This shell closes the back of a robot hand over its circuit board, and supports a stretched rubber glove and a bonded panel.

Hand frame: x to the fingers, y to the thumb, z out of the back.

- Glove: 1.2 mm thick. Its outside at x/least y/greatest y/top z/superellipse exponent: 0/−39/39/32.5/2.1, 8/−38.5/40/31/2.2, 28/−44/50/26/2.4, 44/−47/54.5/23.5/2.6, 60/−48.5/55.5/21.5/2.8, 80/−49/54/19/3, 96/−49/53/16.5/3.
- Front limit, x/y, less 1.5 mm in x: 79/60, 86/41, 91.5/23, 92/−3, 88/−31, 82/−56.
- The palm frame ends at z = −1 and x = 3.9.
- Its posts take 2.2 mm screws at x/y/top z: 8/17/20, 8/−17/20, 85/−21.5/10.5.
- Panel opening, x/y, corners rounded: 16.5/−4, 49/38, 76.5/41.5, 84.5/20, 82/−9, 74.5/−44, 40/−41.5, 16.5/−35. The panel is 1.1 mm thick and 2 mm larger all round.
- It must come off for service. Ten a year.

The outside is given: it lies 1.2 mm under the glove's surface. What remains is how to hold the shell, the panel and the screws.

I print it in PA12 powder. The form curves both ways and has posts inside, and ten a year won't pay for a mould. The wall is 2 mm.

Round the opening, a step 1.2 mm deep and 2.15 mm wide takes the panel's edge. That leaves 0.1 mm for adhesive under it, 0.15 mm beside it, and a 0.8 mm ledge to bond to.

Three columns, 6.4 mm thick, reach down to the frame's posts. The screws clamp 2 mm of nylon at their foot, and 4.6 mm pockets take the heads well below the surface, so the glove lies smooth over them. The rear edge stands at x = 4.1, with 0.2 mm of play to the frame.

CAD program (FreeCAD, mm):

```python
"""Back shell."""

import math
import FreeCAD as App
import Part
from FreeCAD import Vector

HAND_ROWS = [
    (-12, -39, 39, -32.5, 32.5, 2.1, 2.1),
    (0, -39, 39, -32.5, 32.5, 2.1, 2.1),
    (8, -38.5, 40, -31.5, 31, 2.2, 2.2),
    (28, -44, 50, -27, 26, 2.4, 2.4),
    (44, -47, 54.5, -24, 23.5, 2.5, 2.6),
    (60, -48.5, 55.5, -21, 21.5, 2.6, 2.8),
    (80, -49, 54, -18.5, 19, 2.7, 3),
    (96, -49, 53, -16, 16.5, 2.8, 3),
    (128, -49, 50, -12, 13, 2.8, 3),
]
GLOVE_T, SHELL_T, PARTING = 1.2, 2, -1  # the shells lie under the glove
TUCK = 1.5
RIM = [(79, 60), (86, 41), (91.5, 23), (92, -3), (88, -31), (82, -56)]  # front edge of the raised back
PANEL = [(16.5, -4), (49, 38), (76.5, 41.5), (84.5, 20), (82, -9), (74.5, -44), (40, -41.5), (16.5, -35)]
PANEL_CORNERS, PANEL_LAP = [10, 26, 9, 50, 120, 6, 90, 6], 2
SHELL_SCREWS = [(8, 17, 22), (8, -17, 22), (85, -21.5, 12.5)]  # x, y, z under the head
CLEAR = {2.2: 2.4, 2.5: 2.9, 3: 3.4, 4: 4.5, 5: 5.5, 6: 6.6}  # clearance holes


def post(d, at, z0, z1):
    return Part.makeCylinder(d / 2, z1 - z0, Vector(at[0], at[1], z0))


def row_at(rows, x):
    """The sizes at x, on curves through the rows that never overshoot them."""
    k = max(i for i in range(len(rows) - 1) if i == 0 or rows[i][0] <= x)
    step = rows[k + 1][0] - rows[k][0]
    t = (x - rows[k][0]) / step

    def slope(i, c):
        rates = [(rows[j + 1][c] - rows[j][c]) / (rows[j + 1][0] - rows[j][0]) for j in (i - 1, i) if 0 <= j < len(rows) - 1]
        return 2 * rates[0] * rates[-1] / (rates[0] + rates[-1]) if rates[0] * rates[-1] > 0 else 0

    return [(1 + 2 * t) * (1 - t) ** 2 * rows[k][c] + t * (1 - t) ** 2 * step * slope(k, c)
            + t * t * (3 - 2 * t) * rows[k + 1][c] + t * t * (t - 1) * step * slope(k + 1, c) for c in range(1, 7)]


def oval_point(rows, x, wall, angle):
    y0, y1, z0, z1, below, above = row_at(rows, x)
    c, s = math.cos(angle), math.sin(angle)
    n, high = (above, z1) if s > 0 else (below, -z0)
    reach = (abs(c) ** n + abs(s) ** n) ** (-1 / n)
    return Vector(x, (y0 + y1) / 2 + ((y1 - y0) / 2 - wall) * c * reach, (high - wall) * s * reach)


def lofted(point, xs, count):
    """A smooth solid through sections at xs, each a closed spline through count points."""
    angles = [2 * math.pi * k / count - math.pi / 2 for k in range(count)]
    sections = []
    for x in xs:
        curve = Part.BSplineCurve()
        curve.interpolate(Points=[point(x, a) for a in angles], PeriodicFlag=True,
                          Parameters=[float(k) for k in range(count + 1)])
        sections.append(Part.Wire([curve.toShape()]))
    return Part.makeLoft(sections, True, False, False, 8)


def hand(wall):
    """The hand from cuff to rim, so far under its surface."""
    return lofted(lambda x, a: oval_point(HAND_ROWS, x, wall, a), range(-12, 103, 6), 24)


def behind_rim(back):
    """All that lies on the wrist's side of the rim, less back."""
    points = [Vector(x - back, y, -60) for x, y in RIM]
    curve = Part.BSplineCurve()
    curve.interpolate(points)
    a, b = points[0], points[-1]
    sides = Part.makePolygon([b, Vector(-30, b.y, -60), Vector(-30, a.y, -60), a])
    return Part.Face(Part.Wire([curve.toShape()] + sides.Edges)).extrude(Vector(0, 0, 120))


def panel_prism(grow):
    """The panel's rounded outline, grown outward, from z = 1 to 50."""
    points = [Vector(x, y, 1) for x, y in PANEL]
    count = len(points)
    normals = []  # outward, of the side that leaves each corner
    for i in range(count):
        side = points[(i + 1) % count] - points[i]
        normals.append(Vector(-side.y, side.x, 0).normalize())

    arcs = []
    for i, r in enumerate(PANEL_CORNERS):
        n0, n1 = normals[i - 1], normals[i]
        centre = points[i] - (n0 + n1) * (r / (1 + n0.dot(n1)))
        middle = (n0 + n1).normalize()
        arcs.append([centre + n * (r + grow) for n in (n0, middle, n1)])

    edges = []
    for i, arc in enumerate(arcs):
        edges.append(Part.Arc(*arc).toShape())
        edges.append(Part.LineSegment(arc[2], arcs[(i + 1) % count][0]).toShape())
    return Part.Face(Part.Wire(edges)).extrude(Vector(0, 0, 49))


BACK_FROM = 4  # the back shell's seam lies under the glove

shell = hand(GLOVE_T).common(behind_rim(TUCK)).cut(hand(GLOVE_T + SHELL_T))
inner = hand(2 * GLOVE_T)

back = shell.common(Part.makeBox(120 - BACK_FROM - 0.1, 120, 50 - PARTING, Vector(BACK_FROM + 0.1, -60, PARTING)))

post_limit = inner.common(behind_rim(TUCK + 0.2))
back = back.multiFuse([post(6.4, p, p[2] - 2, 40).common(post_limit) for p in SHELL_SCREWS]).removeSplitter()

back = back.cut(panel_prism(0))
back = back.cut(panel_prism(PANEL_LAP + 0.15).cut(inner))

for p in SHELL_SCREWS:
    back = back.cut(post(CLEAR[2.2], p, p[2] - 3, 40))
    back = back.cut(post(4.6, p, p[2], 40))

result = back.removeSplitter()
Part.show(result)
```
